Four swinging hooks hold the removable deck of a ship model down on its columns, so 100 are needed a year. Each turns on a nail in a deck beam and catches a screw eye in the column below.

Take the nail's axis as datum:
- The nail is 2 mm in diameter.
- The hook's back runs 1 mm in front of the beam's face, between a spring washer and the nail's head.
- The eye's centre is 23 mm straight below the nail and 2 mm in front of the beam's face. Its hole is 4 mm across, in 2 mm wire, and runs sideways, so the hook enters by swinging.
- People lift the model by its deck. Two hooks may then carry it all, 30 N each.
- Fingers work it, so edges must not cut.

A flat hook suits this, because all its motion lies in one plane. I laser cut it from 1.5 mm mild steel, then tumble and blacken it. The 2.3 mm bore turns freely on the nail and is wider than the sheet is thick, so it can be cut with the outline.

The toe must swing through the eye without lifting the deck. It stays between 21.5 and 23.4 mm from the nail, within the eye's opening, and thins towards its tip.

The shank is about 2 mm wide and leans back, so that its front edge just clears the eye's wire. That puts its foot 2.5 mm off the line of pull. At 30 N the bending is 75 N mm on about 1.2 mm³, plus 9 MPa of tension: some 70 MPa, well below the steel's 235 MPa yield.

The model, in CadQuery:

```python
"""Hook. Hangs from its origin, with the toe toward +x."""

import math

import cadquery as cq

EASE = 0.3  # play of a dry fit in wood or laser-cut steel
HOOK_L = 23
HOOK_T = 1.5

toe = 1.5 - HOOK_L
bend = 1.8 * math.sqrt(0.5)

shank = (
    cq.Workplane("XY")
    .moveTo(-1, 0)
    .lineTo(-3.6, toe)
    .threePointArc((-1.8 - bend, toe - bend), (-1.8, toe - 1.8))
    .lineTo(2, toe - 1.8)
    .lineTo(5, toe - 1)
    .lineTo(5, toe)
    .lineTo(-1.4, toe)
    .lineTo(1, 0)
    .close()
    .extrude(HOOK_T)
)

hook = (
    cq.Workplane("XY")
    .circle(3)
    .extrude(HOOK_T)
    .union(shank)
    .cut(cq.Workplane("XY").circle(1 + EASE / 2).extrude(HOOK_T))
)

result = hook
```
